One hundred and twenty of these make the 60 mm stator core of an eight-pole servo motor running at 3000 rpm, which comes to 2.4 million a year. The core is shrunk into a 75 mm aluminium bore that is heated to 180 °C, and slides along a 3 mm wide pin that ends 36 mm from the axis. A rotor 44.2 mm in diameter turns inside it and sends about 0.69 mWb through each pole. Eighteen slots each take two coil sides of 26 wires, 0.74 mm over the enamel, with film insulation and a film wedge that closes the mouth. The core has to reach the winding line as one pack.

The flux alternates at 200 Hz, so the core is built from 0.5 mm electrical steel, stamped in a progressive die.

The bore is 46 mm, which leaves 0.9 mm to the rotor. The teeth are parallel, 3.8 mm wide: two of them carry a pole at 0.69 mWb / (2 x 3.8 x 60 mm x 0.97) = 1.56 T on average. The yoke behind the slots is 4.2 mm and carries half the flux at 1.40 T. What remains is a pear-shaped slot with a round bottom. Its mouth is 2 mm wide, and shoulders behind the tooth tips hold the wedge.

The outside is 75.09 mm, for the shrink fit. A notch 3.5 mm wide, with its floor 35.8 mm from the axis, clears the pin by 0.2 mm below. It lies behind a tooth, where it leaves almost 4 mm of yoke to the slots beside it. Six half-sheared pegs, 1.6 mm across and also behind teeth, lock each sheet to the next in the die. If every sheet had these pegs, each pack would also lock to the one before it, and the die would not part the cores. So the peg punches go right through the first sheet of every 120, which has six 1.6 mm holes instead of pegs; the second sheet's pegs grip in them. The model draws a sheet with pegs, or the first sheet when FIRST_OF_PACK is set to True.

The model, in CadQuery:

```python
"""Stator lamination."""

from math import cos, radians, sin, tan
import cadquery as cq

FRAME = 80
HALF = FRAME / 2
STATOR_D = 75
SHEET_T = 0.5
LOCK_D, LOCK_H, LOCK_FIT = 1.6, 0.25, 0.02
STATOR_LOCKS = (34.5, 6, 10)
FIRST_OF_PACK = False  # True draws the first sheet of every 120, with holes for pegs, so that the die parts the packs
STATOR_BORE_D, SLOTS, TOOTH_W, YOKE = 46, 18, 3.8, 4.2
SLOT_MOUTH, TIP_R, WEDGE_R = 2, 23.7, 24.5
STATOR_FIT = 0.09  # the housing is shrunk on at 180 C, where it has 0.19 of play
PIN_D = 3
PIN_L = 4
NOTCH_W, NOTCH_FLOOR = PIN_D + 0.5, HALF - PIN_L - 0.2
SLOT_LEAN = radians(180 / SLOTS)
SLOT_CENTRE = (STATOR_D / 2 - YOKE + TOOTH_W / 2) / (1 + sin(SLOT_LEAN))
SLOT_R = SLOT_CENTRE * sin(SLOT_LEAN) - TOOTH_W / 2


def polar(r, angle):
    return r * cos(radians(angle)), r * sin(radians(angle))


def lock_points(radius, count, first):
    return [polar(radius, first + 360 * k / count) for k in range(count)]


def slot_half_width(x):
    """Half a slot's width at x from the axis; the teeth beside it are parallel."""
    return x * tan(SLOT_LEAN) - TOOTH_W / 2 / cos(SLOT_LEAN)


def slot_shape(start):
    """The pear of a slot that lies along +X, from x = start to its round bottom."""
    x, y = SLOT_CENTRE - SLOT_R * sin(SLOT_LEAN), SLOT_R * cos(SLOT_LEAN)
    return (
        cq.Workplane("XY")
        .moveTo(x, y)
        .lineTo(start, slot_half_width(start))
        .lineTo(start, -slot_half_width(start))
        .lineTo(x, -y)
        .threePointArc((SLOT_CENTRE + SLOT_R, 0), (x, y))
        .close()
        .extrude(SHEET_T)
    )


def slot_mouth():
    """The opening between two tooth tips, and the shoulders that hold the wedge."""
    half = [(STATOR_BORE_D / 2 - 1, SLOT_MOUTH / 2), (TIP_R, SLOT_MOUTH / 2), (WEDGE_R, slot_half_width(WEDGE_R))]
    return [(x, -y) for x, y in half] + half[::-1]


slot = slot_shape(WEDGE_R).union(cq.Workplane("XY").polyline(slot_mouth()).close().extrude(SHEET_T)).val()
slots = cq.Workplane("XY").polarArray(0, 0, 360, SLOTS).eachpoint(lambda loc: slot.moved(loc))

# The notch runs on the pin, which clocks the stator
notch = (
    cq.Workplane("XY")
    .box(NOTCH_W, PIN_L, SHEET_T, centered=(True, False, False))
    .edges("|Z")
    .fillet(0.3)
    .translate((0, NOTCH_FLOOR, 0))
)

sheet = (
    cq.Workplane("XY")
    .circle((STATOR_D + STATOR_FIT) / 2)
    .circle(STATOR_BORE_D / 2)
    .extrude(SHEET_T)
    .cut(slots)
    .cut(notch)
)

locks = lock_points(*STATOR_LOCKS)
if FIRST_OF_PACK:
    sheet = sheet.pushPoints(locks).circle(LOCK_D / 2).cutThruAll()
else:
    sheet = (
        sheet.pushPoints(locks)
        .circle((LOCK_D + LOCK_FIT) / 2)
        .extrude(SHEET_T + LOCK_H)
        .pushPoints(locks)
        .circle(LOCK_D / 2)
        .cutBlind(LOCK_H)
    )

result = sheet
```
